A lift-out module of up to 10 kg plugs into the base of an instrument. This part holds the base's half of the connector and the two guides, and keeps warm exhaust above it from cool air below.

Origin at mid-width on the bench; y rearward, z up, mm.

- Steel side walls: inner faces x ±154.5, M3 screws from outside at y 185, z 69.
- Rear panel: inner face y 268.5, M3 screws from outside at x -30 and 100, z 69.
- Connector: body 66 x 16 at (0, 203), reaching through; flange seat z 80; M3 at x ±40.
- Guides: 14 diameter, feet at z 80, at (±52, 231), each held by an M5 screw from below.
- An air duct's floor ends at y 165, underside z 138.5. Hardly any air may leak between it and this part.
- Load: half the module, 50 N, on the guides, plus side knocks as it is lowered.
- Yearly need: 2,500.

One bent sheet can be both shelf and air wall. I use 1.52 mm galvanised steel, laser cut and folded.

The level part has its top at z 80, where connector and guides seat. At y 160 the sheet turns up and ends 0.2 mm below the duct's floor, which leaves hardly any path for air and needs no fastener there. Its edges stand 0.3 mm from the side walls.

The other three edges of the level part turn down by 18 mm. These flanges stiffen the shelf under the guides and lie against the walls and rear panel. They carry clinch nuts, because the screws come from outside and nobody can hold a loose nut behind them. Reliefs at the ends of the side flanges keep the bends from tearing into each other.

The connector's cut-out is 66.6 x 16.6, so its body has 0.3 mm of room all round, with a clinch nut at each ear.

The part in build123d (millimetres):

```python
"""Dock shelf. It goes in before the air duct, so that its connector is wired while the power supply, which lies under the duct, is still open from above."""

from math import radians, tan
from build123d import *

SHEET = 1.52
CLINCH = {3: 4.2, 4: 5.4, 5: 6.4}  # holes for self-clinching nuts, by thread
CHASSIS_HALF = 156
CHASSIS_REAR = 270
INNER_HALF = CHASSIS_HALF - SHEET
PANEL_Y = CHASSIS_REAR - SHEET
DUCT_Z = 140
DUCT_STEP = 160
SHELF_Z = 80
DUCT_HALF = INNER_HALF - 0.3
DUCT_FLANGE = 18
SHELF_SIDE_SCREWS = [(185, 69)]
SHELF_SCREWS = [(-30, 69), (100, 69)]
DOCK_Y = 203
DOCK = (66, 16)
DOCK_EAR = 40
MODULE_GUIDES = [(-52, 231), (52, 231)]
DOWN = (Align.CENTER, Align.CENTER, Align.MAX)
CUT = Mode.SUBTRACT


def slope(degrees):
    return tan(radians(degrees))


def across(points, x0, x1):
    """A side profile of (y, z) or (y, z, corner radius), drawn from x0 to x1."""
    with BuildPart() as prism:
        with BuildSketch(Plane.YZ.offset(x0)) as side:
            Polygon(*[p[:2] for p in points], align=None)
            for y, z, r in (p for p in points if len(p) > 2):
                fillet(side.vertices().sort_by_distance((y, z, 0))[0], r)
        extrude(amount=x1 - x0, dir=(1, 0, 0))
    return prism.part


def pegs(places, z0, z1, d, draft=0):
    """Bosses or holes of diameter d at z0, which widen by their draft toward z1."""
    h, way = abs(z1 - z0), (0, 0, z1 - z0)
    return [Solid.make_cone(d / 2, d / 2 + h * slope(draft), h, Plane((x, y, z0), z_dir=way)) if draft else Solid.make_cylinder(d / 2, h, Plane((x, y, z0), z_dir=way)) for x, y in places]


def cross_pegs(places, x0, x1, d):
    """Holes along x at (y, z) places, on both sides."""
    return [Solid.make_cylinder(d / 2, x1 - x0, Plane((s * x0, y, z), z_dir=(s, 0, 0))) for y, z in places for s in (-1, 1)]


def on_both_sides(solid):
    return [solid, solid.mirror(Plane.YZ)]


def folded(plane, middle_line, t, start, end):
    """Sheet of thickness t along a bent line, with an inside radius of t."""
    with BuildPart() as sheet:
        with BuildSketch(plane.offset(start)):
            with BuildLine():
                FilletPolyline(*middle_line, radius=1.5 * t)
            trace(line_width=t)
        extrude(amount=end - start, dir=plane.z_dir)
    return sheet.part


def dock_cutout(t, z):
    with BuildPart() as cutout:
        with Locations((0, DOCK_Y, z)):
            Box(DOCK[0] + 0.6, DOCK[1] + 0.6, t, align=DOWN)
        add(pegs([(-DOCK_EAR, DOCK_Y), (DOCK_EAR, DOCK_Y)], z, z - t, CLINCH[3]))
    return cutout.part


def partition(line, z, y0, y1, screws):
    """A bent sheet from wall to wall of the chassis; from y0 to y1 its edges at height z turn down, with nuts."""
    h, mid = SHEET / 2, INNER_HALF - SHEET / 2
    with BuildPart() as sheet:
        add(folded(Plane.YZ, line, SHEET, -DUCT_HALF, DUCT_HALF))
        add(on_both_sides(across([(y0 - 2, z - 3), (y1 + 2, z - 3), (y1 + 2, z + 1), (y0 - 2, z + 1)], INNER_HALF - 2 * SHEET - 1, 200)), mode=CUT)  # bend reliefs
        add(folded(Plane.XZ, [(-mid, z - DUCT_FLANGE), (-mid, z - h), (mid, z - h), (mid, z - DUCT_FLANGE)], SHEET, -y1, -y0))
        add(cross_pegs(screws, INNER_HALF - SHEET, INNER_HALF, CLINCH[3]), mode=CUT)
    return sheet.part


h = SHEET / 2
line = [(DUCT_STEP, DUCT_Z - SHEET - 0.2), (DUCT_STEP, SHELF_Z - h), (PANEL_Y - h, SHELF_Z - h), (PANEL_Y - h, SHELF_Z - DUCT_FLANGE)]
with BuildPart() as shelf:
    add(partition(line, SHELF_Z, DUCT_STEP + 12, PANEL_Y - 14, SHELF_SIDE_SCREWS))
    add([dock_cutout(SHEET, SHELF_Z), *pegs(MODULE_GUIDES, SHELF_Z, SHELF_Z - SHEET, 5.2)], mode=CUT)
    with BuildSketch(Plane.XZ.offset(-PANEL_Y)):
        with Locations(*SHELF_SCREWS):
            Circle(CLINCH[3] / 2)
    extrude(amount=SHEET, mode=CUT)

result = shelf.part
```
